It seals the drain cap under a drone's spray tank.

- Lies between the cap's inner face and the end of the tank's neck, which are 4.2 mm apart when the cap is tight.
- Neck: 40 mm outside, 21 mm bore, its end flat out to 36 mm.
- A filter's flange, 25 mm across and 0.3 mm thick, lies on the neck's end and must be held there.
- Cap: M40 x 3, about 36.8 mm inside the thread; behind the thread is a recess of 41 mm.
- Must stay in the cap when that is unscrewed in the field.
- All of the tank's liquid leaves through its middle.
- Pesticides and fertiliser; only the tank's own head of pressure, and light suction.
- 1,000 a year.

A flat ring is enough, since the pressure is only that of the liquid above. EPDM stands water-based sprays, and a steel-rule die cuts it from sheet for next to nothing.

The sheet is 5 mm thick. In a 4.2 mm gap it is squeezed by 16%, and over the filter's flange, where 3.9 mm is left, by 22%. So one ring seals the neck and pins the filter.

Its outside is 40.8 mm, 4 mm more than the opening inside the cap's thread. It is folded to get past the thread and springs out into the 41 mm recess, where it stays when the cap comes off. Nothing is glued, so a worn ring can be picked out.

The bore is 21 mm, the same as the neck's, which leaves the flow open. Between the filter's flange and the edge of the neck's flat, 5.5 mm of rubber bears directly on the neck.

The part in build123d (millimetres):

```python
"""Outlet seal."""

from build123d import *

NECK_PLAY = 0.4
OUTLET_SEAL_T = 5
OUTLET_D = 40
OUTLET_BORE = 21
OUTLET_SEAL = (OUTLET_D + 2 * NECK_PLAY, OUTLET_BORE)


def outline(points, plane=Plane.XY, radius=0):
    with BuildSketch(plane) as sketch:
        Polygon(*points, align=None)
        if radius:
            fillet(sketch.vertices(), radius)
    return sketch.sketch


def spun(points, axis=Axis.Z):
    """A body of revolution: points are (r, z) about Z, (x, r) about X and (r, y) about Y."""
    with BuildPart() as part:
        revolve(outline(points, Plane.XZ if axis == Axis.Z else Plane.XY), axis)
    return part.part


def ring(outside, bore, z0, z1):
    return spun([(bore / 2, z0), (outside / 2, z0), (outside / 2, z1), (bore / 2, z1)])


result = ring(*OUTLET_SEAL, 0, OUTLET_SEAL_T)
```
